We need a threaded anchor for the helicopter's welded frame. Gearbox feet, engine mounts and the hook's beam are all screwed down onto round steel tubes, 30 mm outside with walls of 1.5 or 3 mm, and the tube must neither crush nor tear.

Take the tube's axis as datum. The bolted part needs a flat seat 18 mm above it, square to an M10 screw that comes from above and reaches up to 28 mm below the seat. You may cross-drill the tube up to 16 mm. Each anchor sees up to 3 kN, up or down, with engine and rotor vibration. The frame is structural steel, TIG welded and then painted. We use 640 a year.

The screw's clamping force must not go through a thin round wall, so the bush passes right through the tube and is welded to it. It is turned from S355, which welds to the frame without fuss.

The body is 15.9 mm across, an easy fit in a 16 mm hole. A head 24 mm wide and 3 mm thick rests on the tube's crown, 15 mm above the axis, and so puts its flat face at 18. The body is 34 mm long and stands 4 mm out below the tube, which leaves an edge for a second weld. With both walls welded, the bush can't rock.

The M10 thread runs through all 37 mm, so any length of screw can be used and water drains out. At 3 kN the thread is hardly loaded; the sizes come from the seat and the welds. Small chamfers at both ends start the tap and the screw.

The part in CadQuery (millimetres):

```python
"""Truss bush. Tapped M10, welded through a tube. The origin lies under the head, on the tube's crown: 15 mm above the tube's axis."""

import cadquery as cq

BUSH_D, BUSH_HEAD_D, BUSH_HEAD, BUSH_LENGTH = 16, 24, 3, 34

result = (
    cq.Workplane("XY")
    .circle(BUSH_D / 2 - 0.05)
    .extrude(-BUSH_LENGTH)
    .faces("<Z")
    .edges()
    .chamfer(0.8)
    .union(cq.Workplane("XY").circle(BUSH_HEAD_D / 2).extrude(BUSH_HEAD))
    .faces(">Z")
    .workplane(origin=(0, 0, BUSH_HEAD))
    .hole(10)
    .faces(">Z")
    .edges()
    .chamfer(0.5)
    .faces("<Z")
    .edges(cq.selectors.RadiusNthSelector(0))
    .chamfer(0.5)
)
```
